A servo motor's rear cover needs a seal against dust and splashes. The seal lies in a round recess in the end shield, 108 mm across and 1.35 deep, round an opening of 101. The flat steel cover closes onto the shield metal to metal, held by four M4 screws on a 100.5 square, all outside the recess. The shield gets hot, so allow for 120 °C. The cover is taken off for service, and the seal should stay in place then, also with the motor upright. Yearly need: 3,000.

The metal faces meet, so the recess alone sets the squeeze. Foam 2 mm thick is pressed to 1.35, about a third. That is enough to follow an unmachined sheet cover, and gentle enough not to bow it. A solid rubber ring of that section would push far harder.

I choose closed-cell silicone sponge, because it stands the heat and doesn't soak up water. Adhesive on the shield's side keeps it in place when the cover comes off.

The ring is 107.5 outside, which leaves 0.25 all round to drop it into the recess, and 101 inside, flush with the opening. That makes a band 3.25 wide. With the screws outside it, it needs no holes. A steel-rule die cuts it from sheet in one stroke.

The model, in FreeCAD:

```python
"""Cover gasket."""

import FreeCAD as App
import Part
from FreeCAD import Vector

REAR_ROOM_D = 101
GASKET_SEAT = 108
GASKET_T = 2

outer = Part.makeCylinder(GASKET_SEAT / 2 - 0.25, GASKET_T)
inner = Part.makeCylinder(REAR_ROOM_D / 2, GASKET_T + 2, Vector(0, 0, -1))
gasket = outer.cut(inner)

result = gasket
Part.show(result)
```
